Design the hand lever that locks a folding drone arm; we need 1,800 a year. Datum is its pivot pin, x pointing outward along the arm, lever shut.

The 4 mm pin has 18.2 mm between head and clip, and also carries a 10 mm wide link in the middle. The link pulls inward and the lever must press on a flat upright face 7.2 mm inboard of the pin. The pull is 350 N when shut and may rise to about 560 N on the way. The lever must not creep open in vibration, and opens upward through 80°.

Shut, it rests on a 34 mm round sleeve whose crown is 7 mm below the pin. A press-in ball plunger, 6 mm across and 7 mm long with a 1 mm collar, faces inward at pin height. Its collar's front is 13 mm out, where the ball snaps under the link. Gloved fingers work the lever in wet, dirty conditions.

The lever must turn a finger push into several hundred newtons, and stay shut without help. An eccentric cam does both. Its round nose has a 5 mm radius, centred 2.3 mm from the pin. Shut, it stands 20° past dead centre, so opening must first squeeze the joint by another 0.14 mm.

The tip is 36.5 mm from the pin, about 16 times the cam's throw, and turns up so that a glove gets under it.

I mill it from 6061-T6 and anodise it. Cam and pin hole are cut in one set-up, because their offset sets the stroke.

The lever is 18 mm wide, to fill the pin but for 0.2 mm of play. A 10.3 mm fork takes the link and leaves two 3.85 mm cheeks to press on the face. The plunger's 6 mm seat is bored into the fork's floor, 14 mm out. A flat 7 mm below the pin rests on the sleeve.

CAD program (CadQuery, mm):

```python
"""Latch lever."""

import cadquery as cq
from math import cos, radians, sin

SIDE_PLAY = 0.15
SLEEVE_D = 34
LATCH_Z = 24
LINK_W = 10
LATCH_W = 18
LATCH_PIN_D = 4
CAM_R, CAM_THROW, CAM_PAST = 5, 2.3, 20  # the shut cam stands 20 degrees, or 0.14 mm, past centre
CAM_AT = (-CAM_THROW * cos(radians(CAM_PAST)), CAM_THROW * sin(radians(CAM_PAST)))
FORK_DEPTH = 14
LATCH_REST = SLEEVE_D / 2 - LATCH_Z  # the shut lever stands on the sleeve
PLUNGER_D = 6
PLUNGER_L = 7
PLUNGER_COLLAR = 1
PLUNGER_SEAT = PLUNGER_L - PLUNGER_COLLAR + 0.2


def across(points, width):
    """A side outline, extruded evenly to both sides; a third number rounds that corner."""
    body = cq.Workplane("XZ").polyline([p[:2] for p in points]).close().extrude(width / 2, both=True)
    for x, z, *radius in points:
        if radius:
            corner = cq.selectors.NearestToPointSelector((x, 0, z))
            body = body.edges("|Y").edges(corner).fillet(radius[0])
    return body


x, z = CAM_AT
lever = across([(x, z + CAM_R), (19, 4, 12), (33, 10, 1), (36.5, 8, 1), (27, 0.5, 12), (20, LATCH_REST, 2), (14, LATCH_REST, 2),
                (9, z - CAM_R, 6), (x, z - CAM_R)], LATCH_W)
cam = cq.Workplane("XZ").center(x, z).circle(CAM_R).extrude(LATCH_W / 2, both=True)
fork = cq.Workplane("XY").box(2 * CAM_R + FORK_DEPTH, LINK_W + 2 * SIDE_PLAY, 4 * CAM_R).translate((FORK_DEPTH / 2 - CAM_R, 0, 0))
pin = cq.Workplane("XZ").circle(LATCH_PIN_D / 2).extrude(LATCH_W, both=True)
seat = cq.Workplane("YZ", origin=(FORK_DEPTH, 0, 0))

result = (
    lever.union(cam)
    .cut(fork)
    .cut(pin)
    .cut(seat.circle(PLUNGER_D / 2).extrude(PLUNGER_SEAT))
    .cut(seat.circle((PLUNGER_D - 0.2) / 2).extrude(PLUNGER_SEAT + 0.5))
)
```
